- Holds the eight spring contacts of an RJ45 jack in position, as an insert pushed into the jack's body from behind.
- Datum: the front wall of the body's pocket, the centre plane, and the board's top.
- Pocket: 12.0 wide at the front, opening by 0.5° a side. A rail on each side is 0.4 proud and 1.6 high, centred at height 4.6. Two hooks stand 7.05 behind the front wall, 11.3 apart, up to height 2.4.
- Contacts: 0.4 thick, upright stems 0.7 wide with front faces at 1.2, at 1.02 pitch. Stems must be free above height 7.5. Tails run rearward at heights 1.6 (contacts 1, 3 and 5), 3.4 (2 and 7) and 5.2 (4, 6 and 8); the top and bottom rows are 1.7 wide.
- A magnetics module sits directly behind, at 7.0, and takes the tails.
- Spring force: up to 1.6 N a contact.
- Lead-free soldering heat.
- 400,000 a year.

Eight contacts in three rows can't be threaded into a finished block, since six of the tails are wider than their stems. The carrier is therefore moulded over them, in PPS with 40% glass for the soldering heat.

The mould's halves shut on the stems, so the springs above stay free of plastic. Behind the stems the top falls by 3° to the rear, which lets the rear half draw off.

The block is 7 mm long and 11.94 mm wide at the front, 0.03 mm clear of the pocket on each side, and has the same 0.5° taper. It slides easily and is guided closely only at the end. A groove along each side takes the rail. The square rear edges catch behind the hooks by about 0.35 mm a side.

It reaches from 0.6 to 7 mm above the board. That leaves 0.8 mm of plastic under the lowest tails.

The part in CadQuery (millimetres):

```python
"""Contact carrier. Moulded over the eight contacts. It slides on the housing's rails, and snaps behind the hooks."""

import math
import cadquery as cq

WALL = 1
DRAFT = 0.5
REAR_W = 14
RAIL_Z = 4.6
RAIL_H = 1.6
RAIL_W = 0.4
CONTACT_PITCH, CONTACT_W, CONTACT_T, CONTACT_R = 1.02, 0.45, 0.4, 1.2
STEM_X, STEM_W, STEM_TOP = 1.2, 0.7, 10.2  # x from the carrier's front
CONTACT_Y = {way: (4.5 - way) * CONTACT_PITCH for way in range(1, 9)}  # IEC 60603-7: 1 on the left, looking into the mouth with the latch down
MIDDLE, UPPER, LOWER = ((2, 7), 3.4, STEM_W), ((4, 6, 8), 5.2, 1.7), ((1, 3, 5), 1.6, 1.7)  # ways, z, width
CARRIER_L, CARRIER_Z, CARRIER_PLAY, CARRIER_SLOPE, TAIL_L = 7, (0.6, 7), 0.03, 3, 2


def symmetric(half):
    return half + [(-x, y) for x, y in reversed(half)]


POCKET_Y = REAR_W / 2 - WALL


def pocket_section(low, top, play=0):
    """Across the pocket, with a rail on each side."""
    wall, rail, rise = POCKET_Y - play, POCKET_Y - RAIL_W - play, RAIL_H / 2 + play
    return symmetric([(wall, low), (wall, RAIL_Z - rise), (rail, RAIL_Z - rise), (rail, RAIL_Z + rise), (wall, RAIL_Z + rise), (wall, top)])


def make_contact(way, z, width):
    """The tail, and the stem that is bent up from it."""
    bend_x, bend_z = STEM_X + CONTACT_T + CONTACT_R, z + CONTACT_T / 2 + CONTACT_R

    # x across the jack, y forward from the end of the tail's flat, z up from its underside
    wide, narrow, out = STEM_W / 2, CONTACT_W / 2, bend_x - CARRIER_L
    flat = cq.Plane(origin=(bend_x, CONTACT_Y[way], z - CONTACT_T / 2), xDir=(0, 1, 0), normal=(0, 0, 1))
    tail = (
        cq.Workplane(flat)
        .polyline(symmetric([(wide, 0), (width / 2, -0.2), (width / 2, out + 0.8), (narrow, out + 0.6), (narrow, out - TAIL_L)]))
        .close()
        .extrude(CONTACT_T)
    )

    # Drawn from the centre of the bend
    inner, outer, rise = CONTACT_R, CONTACT_R + CONTACT_T, STEM_TOP - bend_z
    diagonal = math.sqrt(0.5)
    stem = (
        cq.Workplane("XZ", origin=(bend_x, CONTACT_Y[way], bend_z))
        .moveTo(0, -outer)
        .threePointArc((-outer * diagonal, -outer * diagonal), (-outer, 0))
        .lineTo(-outer, rise)
        .lineTo(-inner, rise)
        .lineTo(-inner, 0)
        .threePointArc((-inner * diagonal, -inner * diagonal), (0, -inner))
        .close()
        .extrude(STEM_W / 2, both=True)
    )
    return tail.union(stem)


def carrier_top():
    """All above the carrier behind the contacts' stems."""
    return (
        cq.Workplane("XY")
        .box(40, 60, 40, centered=(False, True, False))
        .rotate((0, 0, 0), (0, 1, 0), CARRIER_SLOPE)
        .translate((STEM_X + CONTACT_T / 2, 0, CARRIER_Z[1]))
    )


def carrier_body():
    low, top = CARRIER_Z
    growth = CARRIER_L * math.tan(math.radians(DRAFT))
    return (
        cq.Workplane("YZ")
        .polyline(pocket_section(low, top, CARRIER_PLAY))
        .close()
        .workplane(offset=CARRIER_L)
        .polyline(pocket_section(low - growth, top + growth, CARRIER_PLAY - growth))
        .close()
        .loft()
        .cut(carrier_top())
    )


carrier = carrier_body()
for ways, z, width in (MIDDLE, UPPER, LOWER):
    for way in ways:
        carrier = carrier.cut(make_contact(way, z, width))

result = carrier
```
